Water leaves a pool robot's pump upward, at 15 m³/h, and has to be turned rearward into a duct in the lid. Measured in mm from the middle (x), front axle (y) and floor (z), the pump's 72 mm ring opens at (0, 60) in a deck at z 179.5, which has screw bosses at (±63, 88); the lid's duct, 112 wide, begins at a face that slopes from y 83, z 217 to y 104, z 202.6; latch hooks come down to z 211 at x ±35, y 62 to 70; and a basket lifts out behind y 112, with a bead at z 184 to 186.4 that reaches forward to y 110.8. The deck's collar round the basket, up to z 188, is open for x ±56.3, and the part must close it there; at x ±62 to ±80 the collar comes forward to y 101. With the lid open, no 5.6 mm finger probe may reach the impeller from above, and the part must come out rearward from under a fixed cover that is open for x ±58 behind y 77. Plan for 60,000 a year in chlorinated water.

The part is a hood of ABS with 2.5 mm walls, moulded on a core that shuts off in its mouth. It is 112 mm wide at the rear, to match the lid's duct, and rounded at the front round the pump's ring. Its rear wall, with its outer face at y 110.4, closes the collar 0.4 mm from the basket's bead.

The roof reaches only z 206.5 at y 70, which keeps it more than 4 mm below the latch hooks. Only behind them does it climb at 45 degrees to the mouth. The mouth lies on the duct's slope, 34 degrees, so it faces the rising jet and meets the duct as the lid shuts.

Seventeen upright vanes, 1.2 mm thick and 7 mm deep, stand in the mouth. They are 5.1 mm apart at most, too close for the probe, and lie along the flow.

A 3 mm flange with two screws holds the hood. Both screws are behind the cover's edge, so it comes out with the cover in place: once the basket is out, it is drawn back 7 mm, lifted 9 mm over the collar and drawn clear.

CAD program (CadQuery, mm):

```python
"""Impeller shroud. Leads the jet up and back into the lid liner; vanes 5.1 apart keep a child's finger out. Two screws behind the front cover free it to be pulled rearward."""

import math
import cadquery as cq

DRAFT = 0.6  # degrees, on hidden walls, ribs and bosses
SKIN = 2.5  # wall of the covers
SCREW_CLEAR = 4.6
RIM_Z = 177
PUMP_Y = 60
DECK_TOP = RIM_Z + SKIN
BAY_GAP = 1.6
RING_R = 36
SHROUD_HALF, SHROUD_TOP, MOUTH_Y, VANES, VANE_PITCH, VANE_DEEP = 56, 202.6, 83, 17, 6.3, 7
MOUTH_TOP, MOUTH_FOOT, KNEE_Y, KNEE_Z = 217, 104, 70, 206.5  # the mouth leans, to face the jet; the roof rises to it at 45 degrees from a knee that passes under the front cover
SHROUD_SCREWS = [(-63, 88), (63, 88)]
BASKET_FRONT = 112

# The joint between shroud and lid liner, as y and z.
MOUTH_LINE = [(0, MOUTH_TOP), (MOUTH_Y, MOUTH_TOP), (MOUTH_FOOT, SHROUD_TOP), (BASKET_FRONT, SHROUD_TOP)]


def shroud_plan():
    """The outline of the shroud from above, with its rear corners rounded."""
    rear, shoulder, front = PUMP_Y - RING_R - 3.5, MOUTH_Y - 5, BASKET_FRONT - BAY_GAP
    half = [(28, rear), (SHROUD_HALF, shoulder), (SHROUD_HALF, front)]
    corners = half + [(-x, y) for x, y in reversed(half)]
    plan = cq.Wire.makePolygon([cq.Vector(x, y, 0) for x, y in corners], close=True)
    for at, radius in ((shoulder, 10), (rear, 24)):
        plan = plan.fillet2D(radius, [v for v in plan.Vertices() if abs(v.Y - at) < 0.01])
    return plan


def shroud_body(inset):
    """The shroud as a solid block, its walls and roof moved inward by inset; the mouth stays in place."""
    plan = cq.Workplane("XY").add(shroud_plan()).toPending()
    roof = (
        cq.Workplane("YZ")
        .polyline([
            (10, DECK_TOP - 2),
            (PUMP_Y - 2, SHROUD_TOP),
            (KNEE_Y, KNEE_Z),
            (130, KNEE_Z + 130 - KNEE_Y),
            (130, 100),
            (10, 100),
        ])
        .close()
    )
    if inset:
        plan = plan.offset2D(-inset)
        roof = roof.offset2D(-inset, "intersection")
    under_mouth = (
        cq.Workplane("YZ")
        .polyline([*MOUTH_LINE, (BASKET_FRONT, 100), (0, 100)])
        .close()
        .extrude(80, both=True)
    )
    return (
        plan.extrude(50, taper=DRAFT)
        .translate((0, 0, DECK_TOP - inset))
        .intersect(roof.extrude(80, both=True))
        .intersect(under_mouth)
    )


# Screw flange
x, y = SHROUD_SCREWS[1]
flange = (
    cq.Workplane("XY", origin=(0, y - 1, DECK_TOP))
    .placeSketch(cq.Sketch().rect(2 * (x + 5.5), 14).vertices().fillet(4))
    .extrude(3, taper=DRAFT)
)
screw_holes = (
    cq.Workplane("XY", origin=(0, 0, DECK_TOP - 1))
    .pushPoints(SHROUD_SCREWS)
    .circle(SCREW_CLEAR / 2)
    .extrude(5)
)

# Vanes: 1.2 thick at the lower edge, thicker above it by a draft of 0.5 degrees a side
vane_foot, vane_rise = SHROUD_TOP - VANE_DEEP, 30
foot_half = 1.2 / 2
head_half = foot_half + vane_rise * math.tan(math.radians(0.5))
vanes = cq.Workplane("XZ")
for k in range(VANES):
    at = (k - (VANES - 1) / 2) * VANE_PITCH
    vanes = vanes.polyline([
        (at - foot_half, vane_foot),
        (at + foot_half, vane_foot),
        (at + head_half, vane_foot + vane_rise),
        (at - head_half, vane_foot + vane_rise),
    ]).close()
vane_band = (
    cq.Workplane("YZ")
    .polyline([*MOUTH_LINE, *((at, z - VANE_DEEP) for at, z in reversed(MOUTH_LINE))])
    .close()
    .extrude(80, both=True)
)
vanes = vanes.extrude(-BASKET_FRONT).intersect(vane_band).intersect(shroud_body(SKIN / 2))

result = (
    shroud_body(0)
    .union(flange)
    .cut(shroud_body(SKIN))
    .cut(screw_holes)
    .union(vanes)
)
```
